- The thumb presses this piece down to eject a pipette's tip: 10 mm of travel, up to 15 N.
- Datum: the pipette's axis and the handle's foot. "Out" is the distance from the axis toward the ejector side.
- It slides on an arm with a round back, 8.3 mm in radius about a line 7.8 mm out. The arm follows half as far. A slot in its back, 3.2 mm wide and 46 to 54 mm high, must limit the 5 mm between them.
- It drives a pinion that rides on the arm, 12 teeth of module 0.6, 25°, 4.2 mm wide, with its axis 12.5 mm out and 72 mm high.
- A PP trim meets it 9.55 mm out, from 40.8 to 81 mm high. The trim's tongues stand 0.5 mm proud, 8.5 to 8.9 mm to each side, 46 to 78 mm high.
- Higher up, it clears a finger rest 25.4 mm across.
- Wiped with 70% ethanol. 50,000 a year.

The thumb needs a broad pad, while the force must reach a small pinion. The pad reaches about 22 mm out, and the rack's pitch line lies 16.1 mm out, beneath it.

The pusher is injection moulded in PP, which withstands ethanol and welds to the PP trim. Rebates 0.5 mm deep take the trim's tongues and locate the weld.

- **Hollow:** 8.5 mm in radius, so it slides on the arm with 0.2 mm of clearance. It opens toward the arm, and one core forms it together with the rack.
- **Rack:** six teeth, mostly above the pinion's axis, because the pusher moves 5 mm down past it. One tooth under 15 N bends at 6 × 15 × 1.35 / (4.4 × 1.57²) = 11 MPa.
- **Stop:** a block 3 mm high in the arm's 8 mm slot leaves the 5 mm.
- **Pad:** a pocket beneath it follows the pad's outside, 2.4 mm within it. At 89 mm height this cuts the wall from 5.7 to 2.4 mm, which limits sink marks. A pocket only 7 mm wide would leave the pad about 4 mm thick on both sides, where it would sink.

CAD program (build123d, mm):

```python
"""Pusher."""

import math
from build123d import *

PLAY = 0.1
REST_Z = 81
RIM_Z = 95.5
PRESSURE_ANGLE, BACKLASH = 25, 0.07
EJECT = 5
EJECT_MODULE = 0.6
EJECT_TEETH = 12
AXLE_X = 12.5
AXLE_Z = 72
RACK_W = 4.2
PINION_R = EJECT_MODULE * EJECT_TEETH / 2
ARM_X = 7.8
ARM_R = 8.3
PUSHER_Z, PUSHER_X, PUSHER_EDGE, TRIM_W, LIP_Z = 39, 7.1, 7.75, 1.8, 46
WELD_Z, WELD_Y, WELD_H = (46, 78), 8.9, 0.5  # tongues of the trim's shear joint
PUSHER_ROWS = [(PUSHER_Z, 17.8, 9.8), (77, 18.5, 10), (81, 18.8, 10.05), (85, 20, 10.1), (89, 22, 10.1), (93, 23, 10.1),
               (97, 23.2, 10.1)]  # height, reach, half width
PAD_WALL = 2.4  # the pocket under the thumb pad lies this far within its outside, against sink marks
CUT = Mode.SUBTRACT


def outline(*points):
    """A face through corners; a corner given as a list is a run of spline points."""
    runs = [p if isinstance(p, list) else [p] for p in points]
    edges = [Edge.make_spline([Vector(p) for p in run]) for run in runs if len(run) > 1]
    edges += [Edge.make_line(a[-1], b[0]) for a, b in zip(runs, runs[1:] + runs[:1])]
    return Face(Wire(edges))


def turn(*points, x=0, mode=Mode.ADD):
    """Revolves an outline of (radius, height) about an upright axis."""
    return revolve(Pos(x, 0) * (Plane.XZ * outline(*points)), Axis((x, 0, 0), (0, 0, 1)), mode=mode)


def rise(face, z0, z1, taper=0, mode=Mode.ADD):
    """Extrudes a plan from one height to another."""
    return extrude(Pos(0, 0, z0) * face, abs(z1 - z0), (0, 0, z1 - z0), taper=taper, mode=mode)


def across(points, y0, y1, mode=Mode.ADD):
    """Extrudes a side outline of (x, height) from y0 to y1."""
    return extrude(Pos(0, y0, 0) * (Plane.XZ * outline(*points)), abs(y1 - y0), (0, y1 - y0, 0), mode=mode)


def block(x0, x1, y0, y1, z0, z1, mode=Mode.ADD):
    return rise(outline((x0, y0), (x1, y0), (x1, y1), (x0, y1)), z0, z1, mode=mode)


def rack(pitch_x, way, back_x, gaps):
    """Side outline of a rack whose teeth point that way along x; one gap lies level with the axle."""
    step, lean = math.pi * EJECT_MODULE, math.tan(math.radians(PRESSURE_ANGLE))
    flank = [(d * EJECT_MODULE, step / 4 + BACKLASH / 2 + d * EJECT_MODULE * lean) for d in (-1.25, 1)]
    gap = [(d, -h) for d, h in flank[::-1]] + flank
    points = [(pitch_x + way * d, AXLE_Z + k * step + h) for k in gaps for d, h in gap][2:-2]
    return [(back_x, points[0][1]), *points, (back_x, points[-1][1])]


def oval(z, reach, half):
    return Pos(PUSHER_X, 0, z) * Rot(0, 0, 180) * Face(Wire([Edge.make_ellipse(reach - PUSHER_X, half)]))


def pusher_top(drop=0.0):
    return [(6, RIM_Z - drop), (12, RIM_Z - 0.5 - drop), (18, RIM_Z - 2.2 - drop), (24, RIM_Z - 5.2 - drop)]


def pusher_room(mode=CUT):
    """The pusher's hollow: round where it slides on the arm, wider under the thumb pad."""
    with BuildPart() as room:
        turn((0, PUSHER_Z - 1), (ARM_R + 0.2, PUSHER_Z - 1), (ARM_R + 0.2, 97), (0, 97), x=ARM_X)
        loft([oval(z, reach - PAD_WALL, half - PAD_WALL) for z, reach, half in PUSHER_ROWS[1:]])
        across([pusher_top(1.6), (24, 100), (6, 100)], -12, 12, mode=CUT)
    return add(room.part, mode=mode)


def weld_tongues(mode=Mode.ADD):
    """The shear joint that locates the pusher on its trim, as welded."""
    x, inner = PUSHER_EDGE + TRIM_W, ARM_R + 0.2 if mode == Mode.ADD else 0
    for s in (-1, 1):
        block(x, x + WELD_H, s * inner, s * WELD_Y, *WELD_Z, mode=mode)


with BuildPart() as pusher:
    loft([oval(*row) for row in PUSHER_ROWS[:2]])
    loft([oval(*row) for row in PUSHER_ROWS[1:]])
    across([pusher_top(), (24, 100), (6, 100)], -12, 12, mode=CUT)
    block(-20, PUSHER_EDGE, -12, 12, 0, 100, mode=CUT)
    fillet(pusher.edges().filter_by(lambda e: e.center().Z > 88 and e.center().X > 15), 1)
    pusher_room()
    turn((0, REST_Z), (12.75, REST_Z), (13, 100), (0, 100), mode=CUT)
    block(0, PUSHER_EDGE + TRIM_W, -12, 12, 0, REST_Z, mode=CUT)
    block(0, 30, -12, 12, 0, PUSHER_Z + TRIM_W, mode=CUT)
    weld_tongues(CUT)
    root = AXLE_X + PINION_R + 1.25 * EJECT_MODULE
    block(14, root, -RACK_W / 2 - PLAY, RACK_W / 2 + PLAY, AXLE_Z - 4.5, 84, mode=CUT)  # room for the pinion
    across(rack(AXLE_X + PINION_R, -1, root + 0.3, range(-2, 5)), -RACK_W / 2 - PLAY, RACK_W / 2 + PLAY)
    block(14.9, 16.6, -1.4, 1.4, LIP_Z + EJECT, LIP_Z + EJECT + 3)

result = pusher.part
```
